A robot charges by driving over two sprung fingers on its dock. This part holds its two contacts in the steel floor and keeps them insulated from it.

From the middle of the floor opening:

- Floor: 2.5 mm steel. Opening 76.8 mm across the robot and 24.8 mm along it, corners 4 mm. Clearance holes for M4 screws, put in from below, at ±47 mm across.
- Contacts: brass heads, 20 mm in diameter and 3 mm thick, on M5 studs 20 mm long, at ±20 mm across. Their faces stand 2.5 mm below the floor's underside.
- Each stud carries a ring lug between two nuts inside the robot, which takes about 8 mm.
- Electrical: 29.4 V, 4 A.
- The fingers slide along the robot and press with about 10 N each.
- Room on the floor inside: 123 mm across, 35 mm along.
- Floor dirt, occasional drips, -10 to +60 C. 200 a year.

The part needs an insulator that takes threads, slides well and hardly absorbs water: acetal. At 200 a year I mill it from plate in two set-ups and save a mould.

A flange of 110 x 30 x 8 mm lies on the floor inside. From it a boss of 76 x 24 mm goes down 4 mm through the opening, with 0.4 mm of play all round. The boss puts plastic between the contacts and the steel's cut edge, which is 2.4 mm away at the nearest point.

Each contact sits in a 20.3 mm seat, 2 mm deep. The boss stands 1.5 mm below the floor and the head 1 mm below the boss, which gives the 2.5 mm asked for. The studs pass 10 mm of acetal, so 10 mm is left for lug and nuts.

M4 threads at ±47 mm lie outside the boss, so the screws clamp the flange onto the floor.

The part in FreeCAD (millimetres):

```python
"""Charging block. z = 0 lies on the steel floor's upper face, in the middle of the opening, and +z points down; x runs across the robot"""

import FreeCAD as App
import Part
from FreeCAD import Vector

SIDES = (1, -1)
CLEAR_HOLE = {3: 3.4, 4: 4.5, 5: 5.5, 6: 6.6}
CHARGE_W = 110
CHARGE_H = 30
CHARGE_T = 8
CHARGE_R = 4
CHARGE_BOSS_W, CHARGE_BOSS_H, CHARGE_BOSS_T, CHARGE_SCREW_X = 76, 24, 4, 47
CONTACT_X = 20
CONTACT_D = 20
CONTACT_SUNK = 2
CONTACT_SEAT = CONTACT_D + 0.3


def rounded_plate(w, h, t, r, z):
    """Plate centred on the z axis, with its underside at z and its upright edges rounded"""
    plate = Part.makeBox(w, h, t, Vector(-w / 2, -h / 2, z))
    upright = [e for e in plate.Edges if abs(e.CenterOfMass.z - (z + t / 2)) < 0.01]
    return plate.makeFillet(r, upright)


block = rounded_plate(CHARGE_W, CHARGE_H, CHARGE_T, CHARGE_R, -CHARGE_T)
boss = rounded_plate(CHARGE_BOSS_W, CHARGE_BOSS_H, CHARGE_BOSS_T, CHARGE_R, 0)
block = block.fuse(boss).removeSplitter()

height = CHARGE_T + CHARGE_BOSS_T
for s in SIDES:
    hole = Part.makeCylinder(CLEAR_HOLE[5] / 2, height + 2, Vector(s * CONTACT_X, 0, -CHARGE_T - 1))
    seat = Part.makeCylinder(CONTACT_SEAT / 2, CONTACT_SUNK + 1, Vector(s * CONTACT_X, 0, CHARGE_BOSS_T - CONTACT_SUNK))
    screw = Part.makeCylinder(4 / 2, height + 2, Vector(s * CHARGE_SCREW_X, 0, -CHARGE_T - 1))
    block = block.cut(hole).cut(seat).cut(screw)

result = block.removeSplitter()
Part.show(result)
```
